- Closes the top or bottom of two sheet-steel equipment boxes on a carrier. One piece should serve all four places: 120 a year.
- Datum: outer face of the box's back, at mid-width.
- The box has a 2 mm back with a rounded bend at each side. Its side walls are 676 mm apart inside. At the front, 209 mm out, each wall has an inward lip that leaves an opening of 630 mm.
- In one box an operator panel is screwed to the lid's front edge, 150 mm to each side of the middle and 13 mm in from the lid's outer face.
- One top lid carries an aerial with an M12 stem, 40 mm from the back. The other places need a vent or a drain.
- The lowest lid may have to bear a 45 kg battery.

Making one piece do for top and bottom keeps four places to one drawing, so every lid carries the holes that any of them needs. A 12.3 mm hole, 40 mm from the back, takes the aerial or serves as vent or drain. Two 6.4 mm holes in the front lip take pressed-in M5 nuts for the panel.

The lid is 2 mm DC01, laser-cut and bent once. It is 676 mm wide and fits between the walls, where it is welded. Its back corners are cut off by 2.5 mm to clear the box's rounded bends.

At the front it turns down into a 25 mm lip, 629 mm long, which leaves 0.5 mm at each end in the opening. The lip lies flush with those of the walls and so completes the frame round the door. It also stiffens the front edge, which helps where the battery stands on the lid.

CAD program (CadQuery, mm):

```python
"""Box lid. Top or bottom of a side box, with its lip; y = 0 is its outer face."""

import math

import cadquery as cq

BOX_L = 680
BOX_H = 398
BOX_D = 209
BOX_T = 2
BOX_LIP = 25
PANEL_SCREW_X = 150
PANEL_SCREW_UP = 186
SIDES = (-1, 1)

BOX_BEND = 2 * BOX_T  # outer radius of their bends

t, big, lip = BOX_T, BOX_BEND, BOX_L - 2 * BOX_LIP - 1
height = BOX_D - big - t
c45 = math.cos(math.radians(45))

sheet = (
    cq.Workplane("XZ")
    .moveTo(0, t + height / 2)
    .rect(BOX_L - 2 * t, height)
    .moveTo(0, 40)
    .circle(12.3 / 2)  # aerial, vent or drain
    .extrude(t)
    .edges("|Y")
    .edges("<Z")
    .chamfer(2.5)
)

# the bend and the lip, in section
folded_lip = (
    cq.Workplane("YZ")
    .moveTo(0, BOX_D - big)
    .threePointArc((-big + big * c45, BOX_D - big + big * c45), (-big, BOX_D))
    .lineTo(-BOX_LIP, BOX_D)
    .lineTo(-BOX_LIP, BOX_D - t)
    .lineTo(-big, BOX_D - t)
    .threePointArc((-big + t * c45, BOX_D - big + t * c45), (-t, BOX_D - big))
    .close()
    .extrude(lip / 2, both=True)
)

lid = (
    sheet.union(folded_lip)
    .copyWorkplane(cq.Workplane("XY", origin=(0, 0, BOX_D)))
    .pushPoints([(s * PANEL_SCREW_X, PANEL_SCREW_UP - BOX_H / 2) for s in SIDES])
    .hole(6.4, t)
)

result = lid
```
